In our fuse switch the fuses hang in a moulded carrier that swings by hand. It turns on two short pins, one at each side, each joining a cheek of the carrier to a side wall of the switch base. Please design that pin. We need 1,000 a year.

Measured inward from the cheek's outer face, at the pivot: the cheek is 3.3 mm thick with a 6.1 mm bore. The base's wall runs from 4.1 to 6.8 mm, with a 6.0 mm bore. Both are glass-filled plastic and must not be pinched together.

The carrier swings 60 degrees. Pushing it home takes 73 N at each of six jaws, and the hand supplies 219 N of that, so each pin carries (6 x 73 - 219) / 2 = 110 N across its axis. The pins go in once the carrier is in place, from outside the cheeks, by hand in a cramped housing. The air is dry and reaches 65 °C.

Fitting by hand in a tight space calls for a headed pin that slides in and takes a push-on clip, with no press and no thread. It is turned in one piece from 303 stainless, which machines freely and does not rust in its bores.

The shank is 5.9 mm, which leaves 0.1 mm of play in the base and 0.2 mm in the cheek. From the middle of the cheek to the middle of the wall is 3.8 mm, so bending is 110 x 3.8 / 20.2 = 21 MPa. On the plastic wall the pin presses with 110 / (5.9 x 2.6) = 7 MPa.

The head is 10 mm across and 2 mm thick, too wide for the bore. The groove starts 7.6 mm from it. Cheek and wall together take up 6.8 mm, so about 0.8 mm stays free and the clip pinches nothing. The groove is 5 mm in diameter and 0.8 mm wide, for a DIN 6799 clip, and lies beyond the loaded length. A 0.5 mm chamfer leads the tip in.

The model, in OpenSCAD:

```openscad
// Pivot pin.

$fn = 96;

PIN_D = 6;
PIVOT_GRIP = 7.6;
PIN_SHANK = PIN_D - 0.1;
PIN_HEAD = 10;
PIN_HEAD_T = 2;
PIN_TIP = 3.3;
PIN_LEAD = 0.5;
GROOVE_D = 5;
GROOVE_W = 0.8;

grip = PIVOT_GRIP;

rotate_extrude()
    polygon([
        [0, -PIN_HEAD_T],
        [PIN_HEAD / 2, -PIN_HEAD_T],
        [PIN_HEAD / 2, 0],
        [PIN_SHANK / 2, 0],
        [PIN_SHANK / 2, grip],
        [GROOVE_D / 2, grip],
        [GROOVE_D / 2, grip + GROOVE_W],
        [PIN_SHANK / 2, grip + GROOVE_W],
        [PIN_SHANK / 2, grip + PIN_TIP - PIN_LEAD],
        [PIN_SHANK / 2 - PIN_LEAD, grip + PIN_TIP],
        [0, grip + PIN_TIP]
    ]);
```
